This part carries the turning joint of a robot's waist and leans sideways with it, ±16° about an axis 103 mm below the datum. The datum is the turning axis at the gear's mounting face, x forward. An 80 mm gear stands on top (24 mm pilot, twelve M3 on a 72 mm circle); the yoke that it turns starts at z 24. An M4 position sensor stands at x −43. Under the part, a belt runs to a small motor whose bridge has M3 feet at x 50, y ±17. Two legs, 40 mm wide, come up from below at x −57 and 89.5, with M4 threads at y ±12 and a 3 mm dowel at y 0. A fixed bar begins at x 95, and the pelvis has a recessed floor 23 mm below the datum on both sides. The trunk's drives tilt the joint with up to 103 N m. One a year is built.

The gear wants a round seat and the legs want a straight beam, so the shape is a boss of 45 mm radius on a bar 40 mm wide. It is milled in one piece from 7075 plate, because 103 N m of tilt passes from one to the other.

- The plate is only 6 mm thick, which keeps the belt close beneath it. A ring 4 mm thick, thinner in its upper half, rises round the gear and stiffens the plate. It ends 1 mm below the yoke and is open at the sensor.
- The boss's lowest 3 mm step in to a 41 mm radius. At 16° of lean its edge then clears the pelvis floor by 1.9 mm; without the step, only 0.8 mm would be left.
- The gear's screw heads are sunk 3 mm into the underside.
- The bar ends at x 94, 1 mm short of the fixed bar.
- One dowel over each leg sets the position, and two M4 screws clamp it.

The model, in CadQuery:

```python
"""Saddle. The origin lies on the axis of lean, so the datum is at z = 103."""

import math
import cadquery as cq

CLEAR = {3: 3.4, 4: 4.5}
COUNTERBORE = {3: 6.2}
LEAD_IN = 0.4
DOWEL_SLIP = 3.02
GEAR_D, CASE_CIRCLE, CASE_M, CASE_N, CASE_PILOT, PLATE, SUNK = 80, 72, 3, 12, 24, 6, 3
FACE = 103
PROBE = 4
BELT_CENTRES = 50.38  # the nearest distance at which a belt of whole teeth is taut
BRIDGE_FOOT, BRIDGE_M = 17, 3
SADDLE_HALF, SADDLE_SCREWS, HOUSING_R, HOUSING_STEP = 20, (-12, 12), 45, 113
SADDLE_BOTTOM = FACE - PLATE
SADDLE_ENDS = (-61, 94)
SADDLE_LEGS = (-57, 89.5)
YOKE_BOTTOM = 127


def boss_and_bar(bottom, r, half, u0, u1, fillet=8):
    """A round boss on a bar that runs from u0 to u1."""
    reach = math.sqrt((r + fillet) ** 2 - (half + fillet) ** 2)
    x, y = (v * r / (r + fillet) for v in (reach, half + fillet))
    return (
        cq.Workplane("XY", origin=(0, 0, bottom))
        .moveTo(u1, half)
        .lineTo(reach, half)
        .tangentArcPoint((x, y), relative=False)
        .threePointArc((0, r), (-x, y))
        .tangentArcPoint((-reach, half), relative=False)
        .lineTo(u0, half)
        .lineTo(u0, -half)
        .lineTo(-reach, -half)
        .tangentArcPoint((-x, -y), relative=False)
        .threePointArc((0, -r), (x, -y))
        .tangentArcPoint((reach, -half), relative=False)
        .lineTo(u1, -half)
        .close()
        .extrude(FACE - bottom)
    )


saddle = boss_and_bar(SADDLE_BOTTOM, HOUSING_R - 4, SADDLE_HALF, *SADDLE_ENDS).union(
    boss_and_bar(SADDLE_BOTTOM + 3, HOUSING_R, SADDLE_HALF, *SADDLE_ENDS)  # the step clears the pelvis floor
)

# Pilot and screw holes for the gear, the motor's bridge and the home probe
saddle = (
    saddle.faces(">Z").workplane(origin=(0, 0, FACE))
    .cskHole(CASE_PILOT, CASE_PILOT + 2 * LEAD_IN, 90)
    .faces("<Z").workplane(origin=(0, 0, SADDLE_BOTTOM))
    .polarArray(CASE_CIRCLE / 2, 180 / CASE_N, 360, CASE_N)
    .cboreHole(CLEAR[CASE_M], COUNTERBORE[CASE_M], SUNK)
    .faces(">Z").workplane(origin=(0, 0, FACE))
    .pushPoints([(BELT_CENTRES, -BRIDGE_FOOT), (BELT_CENTRES, BRIDGE_FOOT)])
    .hole(BRIDGE_M)
    .faces(">Z").workplane(origin=(0, 0, FACE))
    .pushPoints([(-(GEAR_D / 2 + PROBE / 2 + 0.6), 0)])
    .hole(PROBE)
)

# Screws and dowels of the legs
saddle = (
    saddle.faces(">Z").workplane(origin=(0, 0, FACE))
    .pushPoints([(x, y) for x in SADDLE_LEGS for y in SADDLE_SCREWS])
    .hole(CLEAR[4])
    .faces(">Z").workplane(origin=(0, 0, FACE))
    .pushPoints([(x, 0) for x in SADDLE_LEGS])
    .hole(DOWEL_SLIP)
)

wall = (
    cq.Workplane("XY", origin=(0, 0, FACE))
    .circle(HOUSING_R)
    .circle(HOUSING_R - 4)
    .extrude(HOUSING_STEP - FACE)
    .union(
        cq.Workplane("XY", origin=(0, 0, HOUSING_STEP))
        .circle(HOUSING_R - 1.5)
        .circle(HOUSING_R - 4)
        .extrude(YOKE_BOTTOM - 1 - HOUSING_STEP)
    )
    .cut(
        cq.Workplane("XY", origin=(-30, 0, FACE))
        .rect(60, 14)
        .extrude(YOKE_BOTTOM - FACE)  # open at the home probe
    )
)

result = saddle.union(wall)
```
